This sheet closes the rear end of a servo stator's stack of 112 sheets, 56 mm long. Radii are from the axis, angles from the frame's pin.

- Aluminium frame: bore 55.00. It must still grip at a 60 K rise, and may be heated by 150 K for fitting. Its 3 mm pin reaches in to radius 26.5 at 0°.
- Sheet in front: six pegs, 1.22 across and 0.25 high, at radius 25.6, every 60° from 30°.
- End ring behind: three 1.5 mm pegs at radius 25.4, at 60°, 180° and 300°.
- Rotor: eight poles, 29.2 across, up to 5,000 rpm.
- Winding: twelve tooth coils of 0.53 mm wire, laid by a needle that needs a 1.8 mm lane.

The next stack follows from the same tool and must not catch on this one. Peak torque on the whole stack is 3.82 N m. We use 20,000 a year.

Alternating flux calls for thin, insulated electrical steel: M400-50A, 0.5 mm thick, stamped.

The outside is 55.09. At a 60 K rise aluminium outgrows steel by 55 × 11×10⁻⁶ × 60 = 0.04 mm, so 0.05 stays tight. Heating the frame by 150 K opens it 0.19 mm, enough to drop the stack in.

A 30 mm bore leaves 0.4 mm round the rotor. Each 4 mm tooth gathers the flux of 7.85 mm of bore, so the steel works at about twice the gap's density. The slot mouths are 2 mm wide, to pass the needle.

The six 1.2 mm interlock holes go right through. They grip the pegs in front 0.02 tight but raise none behind, so the next stack comes away free. Those holes, the three 1.6 mm peg holes and the 3.1 mm pin notch all lie behind teeth, where the yoke is deepest.

CAD program (CadQuery, mm):

```python
"""Stator end lamination."""

import math
import cadquery as cq

SHRINK_FIT = 0.09  # onto the stator, in an H6 bore; the frame gives 0.04 of it back at its rise of 60 K
LEAD_IN = 0.3
BORE = 55  # the frame's, in which the stator sits
STATOR_PIN_D = 3
STATOR_PIN_L = 4
STATOR_PIN_R = 26.5
SLOTS = 12
SHEET = 0.5
DIMPLE_D = 1.2  # the die presses each sheet's pegs into the pits of the next, and pierces the last sheet of a pack
STATOR_ID, TOOTH_W, TOOTH_FROM, TOOTH_TO, SLOT_MOUTH, TIP_R, SLOT_R = 30, 4, 16.3, 24.7, 2, 15.6, 0.5
PEG_R = 25.4
PEG_HOLE_D = 1.6
STATOR_DIMPLE_R = 25.6
PEG_AT, STATOR_DIMPLES = (PEG_R, 60, 360, 3), (STATOR_DIMPLE_R, 30, 360, 6)  # radius, first angle, span, count
STATOR_NOTCH_W, STATOR_NOTCH_R = STATOR_PIN_D + 0.1, STATOR_PIN_R - 0.1
NEEDLE_LANE = 1.8


def tan(degrees):
    return math.tan(math.radians(degrees))


def turned(x, y, degrees):
    a = math.radians(degrees)
    return (x * math.cos(a) - y * math.sin(a), x * math.sin(a) + y * math.cos(a))


def slot_side():
    """One side of the slot between the tooth on +x and the next: from its mouth under the tooth's tip, along flank and back, to the needle's lane."""
    mouth = turned(TIP_R, -SLOT_MOUTH / 2, 180 / SLOTS)
    return [mouth, (TOOTH_FROM, TOOTH_W / 2), (TOOTH_TO, TOOTH_W / 2), (TOOTH_TO, lane_edge(TOOTH_TO))]


def lane_edge(x):
    return x * tan(180 / SLOTS) - NEEDLE_LANE / 2 / math.cos(math.pi / SLOTS)


def both_sides(side):
    """Corners on one side of a slot, and their mirror images on the other."""
    return [*side, *[turned(x, -y, 360 / SLOTS) for x, y in side[::-1]]]


def slot_corners():
    """One slot's corners; its mouth runs on into the bore."""
    return both_sides([turned(STATOR_ID / 2 - 1, -SLOT_MOUTH / 2, 180 / SLOTS), *slot_side()])


slot = (
    cq.Workplane("XY")
    .polyline(slot_corners())
    .close()
    .extrude(SHEET)
    .edges("|Z")
    .filter(lambda e: math.hypot(e.Center().x, e.Center().y) > TOOTH_TO)
    .fillet(SLOT_R)
)

# for the frame's pin
notch = (
    cq.Workplane("XY")
    .box(STATOR_PIN_L, STATOR_NOTCH_W, SHEET, centered=(False, True, False))
    .edges("|Z")
    .fillet(LEAD_IN)
    .translate((STATOR_NOTCH_R, 0, 0))
)

part = (
    cq.Workplane("XY")
    .circle((BORE + SHRINK_FIT) / 2)
    .circle(STATOR_ID / 2)
    .extrude(SHEET)
)
for i in range(SLOTS):
    part = part.cut(slot.rotate((0, 0, 0), (0, 0, 1), i * 360 / SLOTS))

result = (
    part.polarArray(*PEG_AT)
    .circle(PEG_HOLE_D / 2)
    .cutBlind(SHEET)
    .cut(notch)
    .polarArray(*STATOR_DIMPLES)
    .circle(DIMPLE_D / 2)
    .cutBlind(SHEET)
)
```
